Inside a 2 kW laser gun, one body holds the optics in line where the beam turns from handle to barrel; 150 a year, for dusty shops. Distances run along the barrel axis from the gun's rear. The handle tube's 20 mm spigot, 14 mm long, ends 40 mm down an axis that crosses at 68 mm and leans 22° back. A mirror motor bears at 36 mm: 14 mm spigot, 28 mm square flange, two M3 screws and a 2 mm pin, all 9.5 mm off centre both ways. A 20 mm lens seats at 125 mm. A window cartridge, 6.3 × 24.1 mm, drops in from above at 132.5 mm to 12 mm below the axis, under a lid with a 1.5 mm gasket and an M3 screw at 147 mm. A 20 mm nose enters from 152 to 139 mm, beside a wire guide's 2 mm pin. Argon enters below at 143.5 mm by an M5 elbow. Two shells, 36.5 mm wide together, enclose everything.

Every optical seat refers to two crossing axes, so all of them go into one block. I mill it from 6061 round its outline, then pocket, drill, ream and anodise it. It is 30 mm thick, which leaves 3.25 mm a side for the shells.

- **Barrel:** a 20 mm bore from the front stops at 125 mm, where a 14 mm bore from the rear meets it. The 3 mm ledge between them seats the lens.
- **Handle:** a boss 30 mm wide leaves 5 mm of wall round the 20 mm bore; the beam goes on through 12 mm.
- **Cartridge pocket:** 6.5 × 24.4 mm with corners of 3 mm, so a 6 mm cutter can make it. It leaves side walls of 2.8 mm and a floor of 3.8 mm. Its mouth has a 0.4 mm lead-in.
- **Gasket:** lies in a recess 1 mm deep, so the lid squeezes it by a third.

Set screws from the side hold the lens's spacer and the nose, and one from the front holds the handle tube. M3 threads on both flanks take the shells.

CAD program (CadQuery, mm):

```python
"""Optics body."""

from math import cos, radians, sin
import cadquery as cq

MIRROR_X, RAKE = 68, 22                         # the handle's axis meets the barrel's at the mirror
OPTICS, OPTICS_HALF, OPTICS_TALL, OPTICS_BOSS = (36, 152), 15, 16, 40
LENS_X = 125
BARREL_X = 139
GAS_X = 143.5
DRAWER_X, DRAWER_HALF, DRAWER_LID, DRAWER_SCREW_X = 132.5, 12.2, (130, 14.7, 4), 147  # the window's drawer; its lid's start, half width and thickness
DRAWER_MOUTH, DRAWER_GASKET = 0.4, (1.5, 1)     # lead-in of its pocket; the gasket under its lid, free and squeezed
HANDLE_R = 15
GUIDE_ROLL = 25
PITCH = {3: 0.5, 4: 0.7, 5: 0.8}
UP = (0, 0, 1)
DOWN = (0, 0, -1)
RIGHT = (1, 0, 0)
LEFT = (-1, 0, 0)
BACK = (0, 1, 0)


def drilled(at, along, d, depth, tap=0, thread=0):
    """The tool for a hole from a point along a direction, with a drill's tip."""
    r, wide = d / 2, (tap or d) / 2
    step = [(wide, thread), (r, thread)] if tap else []
    form = (
        cq.Workplane("XZ")
        .polyline([(0, -1), (wide, -1), *step, (r, depth), (0, depth + 0.6 * r)])
        .close()
        .revolve(360, (0, 0), (0, 1))
    )
    return form.val().moved(cq.Location(cq.Plane(origin=at, normal=along)))


def tapped(at, along, m, thread, through=False):
    """A tapped hole, drilled three pitches past its thread; in a through hole, drill and tap run out."""
    return drilled(at, along, round((m - PITCH[m]) * 20) / 20, thread + (5 if through else 3) * PITCH[m], m, thread + 2.5 * PITCH[m] * through)


HANDLE_AT = cq.Plane(
    origin=(MIRROR_X, 0, 0),
    xDir=(cos(radians(RAKE)), 0, -sin(radians(RAKE))),
    normal=(-sin(radians(RAKE)), 0, -cos(radians(RAKE))),
)


def on_handle(ahead, down):
    """(x, z) of a point given from the handle's axis."""
    p = HANDLE_AT.toWorldCoords((ahead, 0, down))
    return p.x, p.z


SHELL_SCREWS = [(58, 10), (98, -9), on_handle(-11.5, 33), on_handle(11.5, 33)]
ROLLED, GUIDE_PIN = cq.Location((0, 0, 0), (1, 0, 0), -GUIDE_ROLL), (10, -10)  # the pin keeps the wire guide in line with the nozzle's slot
GALVO_SCREWS = [(9.5, -9.5), (-9.5, 9.5)]
GALVO_PIN = (9.5, 9.5)
BARREL_SET_SCREWS = (LENS_X + 4.7, GAS_X + 5)   # on the lens's retaining ring and on the nose, from the side


def optics_outline():
    (x0, x1), h = OPTICS, OPTICS_TALL
    root = lambda ahead: on_handle(ahead, (h - ahead * sin(radians(RAKE))) / cos(radians(RAKE)))
    return [(x0, h), (x0, -h), root(-HANDLE_R), on_handle(-HANDLE_R, OPTICS_BOSS), on_handle(HANDLE_R, OPTICS_BOSS), root(HANDLE_R), (x1, -h), (x1, h)]


def optics_holes():
    foot, up = HANDLE_AT.toWorldCoords((0, 0, OPTICS_BOSS)), HANDLE_AT.zDir * -1
    guide_pin = (ROLLED * cq.Location((OPTICS[1], *GUIDE_PIN))).toTuple()[0]
    return ([drilled((OPTICS[1], 0, 0), LEFT, 20, OPTICS[1] - LENS_X), drilled((OPTICS[0], 0, 0), RIGHT, 14, LENS_X - OPTICS[0] + 2),
             drilled(foot, up, 20, 16), drilled(foot, up, 12, OPTICS_BOSS - 2),
             drilled(guide_pin, LEFT, 2, 4.5), drilled((OPTICS[0], *GALVO_PIN), RIGHT, 2, 4.5)]
            + [tapped((x, side * OPTICS_HALF, z), (0, -side, 0), 3, 6) for x, z in SHELL_SCREWS for side in (-1, 1)]
            + [tapped((OPTICS[0], *p), RIGHT, 3, 6) for p in GALVO_SCREWS]
            + [tapped((x, -OPTICS_HALF, 0), BACK, 3, OPTICS_HALF - 10, through=True) for x in BARREL_SET_SCREWS]
            + [tapped(HANDLE_AT.toWorldCoords((HANDLE_R, 0, OPTICS_BOSS - 7)), HANDLE_AT.xDir * -1, 4, 6, through=True),
               tapped((DRAWER_SCREW_X, 0, OPTICS_TALL), DOWN, 3, 6, through=True), tapped((GAS_X, 0, -OPTICS_TALL), UP, 5, 6, through=True)])


# the body, rounded where the handle's boss meets the barrel
body = (
    cq.Workplane("XZ")
    .polyline(optics_outline())
    .close()
    .extrude(OPTICS_HALF, both=True)
    .edges(cq.selectors.BoxSelector((OPTICS[0] + 2, -1, -OPTICS_TALL - 1), (OPTICS[1] - 2, 1, -OPTICS_TALL + 1)))
    .fillet(5.5)
)

# the gasket's seat and the drawer's pocket
middle, seat = (DRAWER_X + BARREL_X) / 2, OPTICS_TALL - DRAWER_GASKET[1]
half = middle - DRAWER_LID[0] + 0.3
gasket_seat = (
    cq.Workplane("XY", origin=(middle, 0, seat))
    .rect(2 * half, 2 * OPTICS_HALF)
    .extrude(DRAWER_GASKET[1])
)
pocket = (
    cq.Workplane("XY", origin=(middle, 0, seat))
    .rect(BARREL_X - DRAWER_X, 2 * DRAWER_HALF)
    .extrude(-seat - DRAWER_HALF)
    .edges("|Z")
    .fillet(3)
)
body = (
    body.cut(gasket_seat)
    .cut(pocket)
    .edges(cq.selectors.BoxSelector((middle - half + 0.3, -DRAWER_HALF - 0.5, seat - 0.1), (middle + half - 0.3, DRAWER_HALF + 0.5, seat + 0.1)))
    .chamfer(DRAWER_MOUTH)
)

for hole in optics_holes():
    body = body.cut(cq.Workplane(obj=hole))

result = body
```
